This pin links a robotic finger's two drive cranks to the bar that closes the finger.

- Measured from the bar's middle: the bar is 5 mm thick; the cranks' inner faces stand 5 mm either side, and each crank is 2.5 mm thick.
- Holes in all three: 3 mm, reamed. Plastic spacers fill the gaps and clip on to the pin.
- Load: the thumb can meet both fingers at once, which puts 14 N m on the cranks. The bar's line passes 25 mm from their axis, so it pushes with 560 N.
- The joint turns slowly and often, with little grease.
- The drive locks itself when power fails. Someone must then be able to draw this pin with simple tools and free the held part.
- 120 a year.

The bar pushes between the two cranks, so the pin bends. Half the load, 280 N, acts on a 5 mm lever: 1.4 N m. At 2.96 mm the pin has a section modulus of 2.55 mm³, which makes 550 MPa. Mild steel would bend, so I use 42CrMo4, turned, hardened and ground. The hard surface also suits slow turning with little grease.

Ground to 2.96 mm, the pin slides in its 3 mm holes, so once a clip is off it can be tapped out with a punch. A circlip at each end holds it. The grooves are 2.8 mm in diameter and start 15.2 mm apart, just outside the cranks' 15 mm, so no groove lies where the pin bends.

Beyond each groove 1.1 mm of pin remains, with a 0.3 mm chamfer to find the holes. The whole length is 18.4 mm.

CAD program (CadQuery, mm):

```python
"""Crank pin."""

import cadquery as cq

LINK_PIN, PIN_PLAY = 3, 0.04
CRANK_T = 2.5
WHEEL_W = 10

CIRCLIPS = {3: dict(groove=2.8)}  # DIN 471
PIN_SLOT, PIN_END, PIN_CHAMFER = 0.5, 1.1, 0.3

d, half = LINK_PIN, WHEEL_W / 2 + CRANK_T + 0.1  # diameter, and half the width between the circlips
r, groove, end = (d - PIN_PLAY) / 2, CIRCLIPS[d]["groove"] / 2, half + PIN_SLOT + PIN_END
upper = [
    (r, half),
    (groove, half),
    (groove, half + PIN_SLOT),
    (r, half + PIN_SLOT),
    (r, end - PIN_CHAMFER),
    (r - PIN_CHAMFER, end),
    (0, end),
]
lower = [(x, -z) for x, z in reversed(upper)]

result = cq.Workplane("XZ").polyline(lower + upper).close().revolve(360, (0, 0), (0, 1))
```
